A robot's pick tip moves up by 3 mm on a round sprung stem, so something must keep it from turning, without play and without holding it back: the stem's spring gives only 1.6 N at first. The tool plate above has a flat edge, 12 mm wide, with two M3 threads 6 mm apart across it. Measured down from these, the plate ends at 39 mm and the tip's flat acetal flank, 14 mm wide, runs from 53 to 67 mm at rest; it stands 0.3 mm proud of the plate's edge. Below the flank the tip narrows to a nose that sets a small part down on another one in a nest, where nothing else may touch. Fifty cells a year use one each.

A rigid guide would need clearance, and clearance lets the tip turn. A leaf spring that presses on the flank has none.

The strip is 14 mm wide, as wide as the flank, and 0.8 mm thick. The tip bends it out by 0.3 mm over a free length of 53 mm. With I = 14 x 0.8³ / 12 = 0.6 mm⁴, it presses with 3 x 193 000 x 0.6 x 0.3 / 53³ = 0.7 N. Friction is a small part of that, well under the stem's 1.6 N, so the tip still springs back.

The strip ends 63 mm below its screws. With the tip pushed fully up, the flank's lower edge is at 64 mm, so the strip never hangs beside the nose.

Hard 301 strip is springy as bought. It is laser-cut with two 3.4 mm holes and 2 mm corners, then deburred, and needs no bending or heat treatment.

The model, in CadQuery:

```python
"""Tip guide. Z points up; the plate's two threads are at z = -15, and its flat edge is at x = -22, with the strip on the -x side."""

import cadquery as cq

CLEAR = {3: 3.4, 4: 4.5, 5: 5.5, 6: 6.6, 8: 9}

TOOL_HALF = 6
TOOL_EDGE = -22
TIP_GUIDE_TAPS = [(-3, -15), (3, -15)]
TIP_GUIDE_OUTLINE = (2 * (TOOL_HALF + 1), 68)  # a leaf spring: it presses on the pick tip's flank, and keeps it square without play
TIP_GUIDE_THICK = 0.8

result = (
    cq.Workplane("YZ", origin=(TOOL_EDGE - TIP_GUIDE_THICK, 0, 0))
    .center(0, -44)
    .rect(*TIP_GUIDE_OUTLINE)
    .extrude(TIP_GUIDE_THICK)
    .edges("|X")
    .fillet(2)
    .faces(">X")
    .workplane(origin=(TOOL_EDGE, 0, 0))
    .pushPoints(TIP_GUIDE_TAPS)
    .hole(CLEAR[3])
)
```
